All the gearing of a dial gauge hangs on this plate. It lies in a case recess 47 mm across, on a ledge of 40 mm bore, and is turned 6° into mesh when fitted. Positions (x, y) in mm from the recess's centre:

- Jewels, 2.5 across, 1 thick: (0, 0), (3.74, -11.40), (5.64, 7.02)
- Steel journal, 2.44, running in the plate: (-5.64, -7.02)
- Pillar spigots, 3.04: (±16.8, 0), (13.88, -8.68), (9.76, -2.80)
- Pins, 2.04: (-5.6, -17.4), (0.94, 15.16)
- Case dowels, 2: (17.32, 10), (-17.32, -10); their distance may be 0.3 out
- M2 screws into the case: radius 21.6, at 60°, 180°, 300°
- M2 screws to a part behind: (-5.5, 9), (-5.5, 14.5)
- Assembly peg, 2: (5.68, -14.90)

A wheel turns 1.55 in front of the rear face. Forces stay at a few newtons. 3,000 a year.

Gear centres decide this part. It is cut from 1.5 mm brass sheet, and all seats are then reamed in one set-up, so their distances don't depend on the cut edge. At 1.5 mm it stays just behind the turning wheel and holds the 1 mm jewels fully.

Jewels press into 2.47 mm seats. The same size gives the 2.44 mm journal 0.03 mm of play, so one reamer serves all four. Pillars press into 3 mm holes, pins into 2 mm.

The outline is 46.6 mm across, 0.2 mm clear all round, so the plate can be turned into mesh and the dowels alone locate it. One dowel has a round hole. The other has a slot of 2.6 x 2.03 mm that points at the first, which takes up 0.3 mm of distance error either way but no rotation.

The case screws sit so near the rim that a 2.2 mm hole would leave only a 0.6 mm web. These three are open slots instead.

The part in FreeCAD (millimetres):

```python
"""Main plate."""

from math import acos, atan2, cos, degrees, radians, sin, sqrt
import FreeCAD as App
import Part
from FreeCAD import Vector

FINE_PRESS = 0.03
PLAY = 0.03
SCREW_CLEAR = 2.2
CASE_BORE = 40
PIN_D = 2
MODULE = 0.3
BACKLASH, PINION_BACKLASH = 0.05, 0.01  # off the teeth of wheels and rack; off the pinions
RACK_PINION, RACK_WHEEL, MIDDLE_PINION = (13, 0.3, PINION_BACKLASH), (49, 0, BACKLASH), (20, 0, PINION_BACKLASH)
WHEEL, CENTRE_PINION = (50, -0.4, BACKLASH), (10, 0.4, PINION_BACKLASH)
RACK_LINE = 1.7
WINDOW_R = 4
WINDOWS = 5
RACK_ARBOR_R = 12
PLATE_D = 46.6
PLATE_T = 1.5
SPIGOT_D = 3
JEWEL_D = 2.5
JEWEL_SEAT = JEWEL_D - FINE_PRESS
GUIDE_X = -5.5
GUIDE_SCREWS = [(GUIDE_X, y) for y in (9, 14.5)]
ANCHOR = (-5.6, -17.4)
HAIR_ANGLE = 300
STUD_R = 9.4


def polar(radius, angle, about=(0, 0)):
    return about[0] + radius * cos(radians(angle)), about[1] + radius * sin(radians(angle))


def bearing(start, end):
    return degrees(atan2(end[1] - start[1], end[0] - start[0]))


def centres(a, b):
    return MODULE * (a[0] + b[0]) / 2


CENTRE = (0, 0)
RACK_X = RACK_LINE + MODULE * (RACK_PINION[0] / 2 + RACK_PINION[1])
RACK_AT = (RACK_X, -sqrt(RACK_ARBOR_R**2 - RACK_X**2))
FIRST_MESH, SECOND_MESH = centres(RACK_WHEEL, MIDDLE_PINION), centres(WHEEL, CENTRE_PINION)
TRAIN_ANGLE = bearing(CENTRE, RACK_AT) - degrees(acos(
    (RACK_ARBOR_R**2 + SECOND_MESH**2 - FIRST_MESH**2) / (2 * RACK_ARBOR_R * SECOND_MESH)))
MIDDLE_AT, TAKE_UP_AT = polar(SECOND_MESH, TRAIN_ANGLE), polar(-SECOND_MESH, TRAIN_ANGLE)
PLATE_JEWELS = [RACK_AT, CENTRE, TAKE_UP_AT]
SHORT_PILLARS = [polar(16.8, angle) for angle in (180, 0)]
LONG_PILLARS = [polar(10.5, angle, RACK_AT) for angle in (15, 55)]
PLATE_SCREWS = [polar(21.6, angle) for angle in (60, 180, 300)]
DOWELS = [polar(CASE_BORE / 2, angle) for angle in (30, 210)]  # they fix the depth of the rack's mesh and centre the hands
DOWEL_SLOT_L, DOWEL_SLOT_W = 2.6, PIN_D + PLAY  # the plate takes the first in a hole, the second in a slot that points at the first
PEG_HOLE = polar(WINDOW_R, bearing(RACK_AT, MIDDLE_AT) + 2 * 360 / WINDOWS, RACK_AT)  # over a window of the rack wheel
STUD = polar(-STUD_R, HAIR_ANGLE, TAKE_UP_AT)
PLATE_SEATS = {JEWEL_SEAT: [*PLATE_JEWELS, MIDDLE_AT], SPIGOT_D: SHORT_PILLARS + LONG_PILLARS, PIN_D: [ANCHOR, STUD, DOWELS[0]]}


def slot(at, length, width, angle):
    x, r = (length - width) / 2, width / 2
    outline = [
        Part.LineSegment(Vector(-x, -r, 0), Vector(x, -r, 0)),
        Part.Arc(Vector(x, -r, 0), Vector(x + r, 0, 0), Vector(x, r, 0)),
        Part.LineSegment(Vector(x, r, 0), Vector(-x, r, 0)),
        Part.Arc(Vector(-x, r, 0), Vector(-x - r, 0, 0), Vector(-x, -r, 0)),
    ]
    wire = Part.Wire([curve.toShape() for curve in outline])
    solid = Part.Face(wire).extrude(Vector(0, 0, PLATE_T))
    solid.Placement = App.Placement(Vector(*at, 0), App.Rotation(Vector(0, 0, 1), angle))
    return solid


plate = Part.makeCylinder(PLATE_D / 2, PLATE_T)

for place in PLATE_SCREWS:
    angle = bearing(CENTRE, place)
    rim = polar(PLATE_D / 2, angle)
    length = 2 * (PLATE_D / 2 - sqrt(place[0]**2 + place[1]**2)) + SCREW_CLEAR
    plate = plate.cut(slot(rim, length, SCREW_CLEAR, angle))

plate = plate.cut(slot(DOWELS[1], DOWEL_SLOT_L, DOWEL_SLOT_W, bearing(*DOWELS)))

for d, places in [(SCREW_CLEAR, [*GUIDE_SCREWS, PEG_HOLE]), *PLATE_SEATS.items()]:
    for place in places:
        plate = plate.cut(Part.makeCylinder(d / 2, PLATE_T, Vector(*place, 0)))

result = plate.removeSplitter()
Part.show(result)
```
